Please design the coil spring for a scooter's rear shock absorber, 20,000 a year.

With the shock fully extended its seats are 174.5 mm apart, and the spring must still press with at least 100 N. Each seat is a nylon washer 55 mm across, with a 43 mm spigot reaching 4 mm into the spring. The parts inside are no wider than that. Outside, keep within 80 mm.

The seats close by 57 mm in normal travel and 7 mm more in a hard blow. The owner can take up another 19 mm as preload, and the spring must not go solid even then. We want about 640 N after 15 mm of travel, for comfort, but at least 2,400 N after 57 mm.

The shop coils cold but has no end grinder. Stress relief, peening and presetting can be ordered outside. Stones and salt will hit it.

An even spring that gives 640 N at 15 mm falls short at 57 mm, so the rate must rise. I use 8 mm spring steel wire at 52 mm mean diameter, 11 turns with 9 working: 78,500 × 8⁴ / (8 × 52³ × 9) = 32 N/mm. Three and a quarter turns near one end are wound closer. They shut between about 860 and 1,430 N, and the rate reaches 50 N/mm. The force at 57 mm is about 2,500 N.

The free length of 179.5 mm gives 160 N when fitted. The shortest length is 91.5 mm, and the spring is solid at about 85, so 6 mm remains.

At 3,800 N the stress is 8 × 3,800 × 52 / (π × 8³) = 980 MPa before the curvature allowance, so peening and presetting are essential. The closed ends must be ground flat: left as coiled, the spring would be solid at 12 × 8 = 96 mm, before it reaches its shortest length. The shop has no end grinder, so the grinding must be ordered outside too, after stress relief and before peening. Powder coat guards the wire.

CAD program (FreeCAD, mm):

```python
"""Spring. Right-handed, wound closer at the upper end (+Z), so that its rate rises as those turns shut."""

from math import cos, radians, sin

import FreeCAD as App
import Part
from FreeCAD import Vector

WIRE, SPRING_D = 8, 60
SPRING_L = 174.5  # fitted, with no preload taken up
SPRING_FREE = SPRING_L + 5  # gives 160 N when fitted; the spring is drawn at this free length
COILS = [(1, 8.2), (5, 22.5), (0.75, 21), (1, 13), (2.25, 11), (1, 8.2)]  # turns, pitch
COIL_START = -1.5  # the wire's centre at its first tip
COIL_R = (SPRING_D - WIRE) / 2

points, z = [Vector(COIL_R, 0, COIL_START)], COIL_START
for turns, pitch in COILS:
    for _ in range(round(turns * 12)):
        z += pitch / 12
        angle = radians(30 * len(points))
        points.append(Vector(COIL_R * cos(angle), COIL_R * sin(angle), z))

curve = Part.BSplineCurve()
curve.interpolate(points)
path = curve.toShape()
ends = Part.makeBox(2 * SPRING_D, 2 * SPRING_D, SPRING_FREE, Vector(-SPRING_D, -SPRING_D, 0))

profile = Part.Wire(Part.makeCircle(WIRE / 2, points[0], path.tangentAt(path.FirstParameter)))
coil = Part.Wire(path).makePipeShell([profile], True, True)  # solid, Frenet

result = coil.common(ends)
Part.show(result)
```
